- The upright wall of a hand lantern, between a base and a lid that both come off without tools.
- Heights are from the table; the lens faces front.
- Base: spigot 100.4 mm across; the wall starts at z = 21. A 3 mm pin on the base enters from below at the front and locks at z = 25 after an 8° turn. A thumbscrew boss with a 6 mm spigot sits at the rear, z = 29.
- Lid: skirt of 102.6 mm bore, with a rounded lower rim at z = 137 that needs a seat. A pin at the rear, with a 4.5 mm head that sits in the wall, locks at z = 144 after an 8° turn; a 3 mm screw point enters at the front at the same height.
- Lens neck: 64 mm tube, soldered in at the front, axis at z = 83.
- Riveted at the rear: number plate (z = 121.5) and clip (z = 92).
- A filter frame swings inside at up to 48.4 mm radius.
- Load: 100 N upward pull from the lid. Rain. 2,000 yearly, with little money for tooling.

A plain cylinder needs no mandrel or die. I cut the blank flat from 0.5 mm brass with its window, slots and holes, roll it to 102 mm outside and braze the seam, which lies at the side, a quarter turn from the lens. The bore of 101 mm leaves 0.3 mm round the base's spigot and 2 mm round the filter frame.

Three beads are then swaged outward. The small one at z = 135.8 is the seat on which the lid's rim rests. The two wide ones, at z = 45 and 106, stand about 1.5 mm proud and stiffen the thin wall.

The bayonet slots run out to the tube's edges. They are 5 mm wide at the top, for the 4.5 mm pin head, and 4 mm at the foot, for the 3 mm pin, so both enter easily. The screws give the exact position. If one screw took the full 100 N, its point would bear on the wall at 100/(3 × 0.5) = 67 MPa, which brass carries.

Nickel plating follows soldering.

CAD program (FreeCAD, mm):

```python
"""Body."""

import FreeCAD as App
import Part
from FreeCAD import Vector
from math import cos, radians, sin, tan

T = 0.5
SLIP, GAP, PLAY = 0.3, 0.2, 0.1  # fit of the shells; play of rivets and in laser-cut holes; solder gap in drilled holes
RIVET = 2
BODY_R, BODY_FOOT, BODY_TOP = 51, 21, 150
BORE_R = BODY_R - T
BEADS = [(135.8, 1.7, 2.7, 1), (106, 3.6, 2.6, 4.5), (45, 3.6, 2.6, 4.5)]  # height, half width, peak, radius
BODY = [(BORE_R, BODY_TOP),
        *[corner for z, half, peak, r in BEADS for corner in ((BORE_R, z + half, 1), (BORE_R + peak, z, r), (BORE_R, z - half, 1))], (BORE_R, BODY_FOOT)]
PLATE_Z = 121.5
PLATE_RIVETS = (-10, 10)
CLIP_RIVETS = (-5, 5)
CLIP_RIVET_Z = 92
LID_LOCK_Z, BASE_SCREW_Z, BASE_PIN_Z = 144, 29, 25
BOSS_SPIGOT_D = 6
DOG_HOLE = 3.5
TWIST = 8
TWIST_Y, BASE_SLOT_Z = BODY_R * sin(radians(TWIST)), BASE_PIN_Z + 0.25
BAYONETS = [(1, 5, [(TWIST_Y, BODY_TOP + 3), (TWIST_Y, LID_LOCK_Z), (0, LID_LOCK_Z)]),  # side, width, the pin's way in (y, z)
            (-1, 4, [(0, BODY_FOOT - 3), (0, BASE_SLOT_Z), (-TWIST_Y, BASE_SLOT_Z)])]
LENS_Z = 83
NECK_R = 32

BODY_HOLES = [(180, LENS_Z, 2 * NECK_R + SLIP), (180, LID_LOCK_Z, DOG_HOLE), (0, BASE_SCREW_Z, BOSS_SPIGOT_D + PLAY),  # angle, height, diameter
              *[(a, PLATE_Z, RIVET + GAP) for a in PLATE_RIVETS], *[(a, CLIP_RIVET_Z, RIVET + GAP) for a in CLIP_RIVETS]]


def beside(path, gap):
    """The corners of the line that runs gap to the left of a section."""
    points = [Vector(p[0], 0, p[1]) for p in path]
    along = [(b - a).normalize() for a, b in zip(points, points[1:])]
    left = [Vector(-v.z, 0, v.x) for v in along]
    moved = []
    for point, corner, a, b in zip(points, path, left[:1] + left, left + left[-1:]):
        q = point + (a + b) * (gap / (1 + a.dot(b)))
        moved.append((q.x, q.z, corner[2] - gap * (1 if a.cross(b).y < 0 else -1) if corner[2:] else 0))
    return moved


def outline(corners):
    """Straights through these corners, of which the first is sharp, and a tangent arc in each corner that has a radius."""
    points = [Vector(c[0], 0, c[1]) for c in corners]
    edges = []
    here = points[0]
    for before, point, after, corner in zip(points, points[1:], points[2:] + points[:1], corners[1:]):
        a, b = (point - before).normalize(), (after - point).normalize()
        r = corner[2]
        turn = a.getAngle(b) if r else 0
        lead = r * tan(turn / 2)
        start, end = point - a * lead, point + b * lead
        edges.append(Part.LineSegment(here, start).toShape())
        if lead:
            middle = point + (b - a).normalize() * (r / cos(turn / 2) - r)
            edges.append(Part.Arc(start, middle, end).toShape())
        here = end
    edges.append(Part.LineSegment(here, points[0]).toShape())
    return Part.Wire(edges)


def strip(path, thickness):
    """The section of a sheet that lies to the left of path, or to the right if thickness is negative."""
    return Part.Face(outline(beside(path, 0) + beside(path, thickness)[::-1]))


def spun(path, thickness, holes=()):
    shell = strip(path, thickness).revolve(Vector(0, 0, 0), Vector(0, 0, 1), 360)
    for angle, z, d in holes:
        direction = Vector(cos(radians(angle)), sin(radians(angle)), 0)
        drill = Part.makeCylinder(d / 2, BODY_R + 5, Vector(0, 0, z), direction)
        shell = shell.cut(drill)
    return shell


def slot_between(a, b, width, depth):
    """A slot with round ends about a and b, that runs depth along x."""
    along = (b - a).normalize() * (width / 2)
    across = Vector(1, 0, 0).cross(along)
    wire = Part.Wire([
        Part.LineSegment(a + across, b + across).toShape(),
        Part.Arc(b + across, b + along, b - across).toShape(),
        Part.LineSegment(b - across, a - across).toShape(),
        Part.Arc(a - across, a - along, a + across).toShape(),
    ])
    return Part.Face(wire).extrude(Vector(depth, 0, 0))


body = spun(BODY, T, BODY_HOLES)

for side, width, way in BAYONETS:
    x = side * BODY_R - 3
    for a, b in zip(way, way[1:]):
        slot = slot_between(Vector(x, *a), Vector(x, *b), width, 6)
        body = body.cut(slot)

result = body
Part.show(result)
```
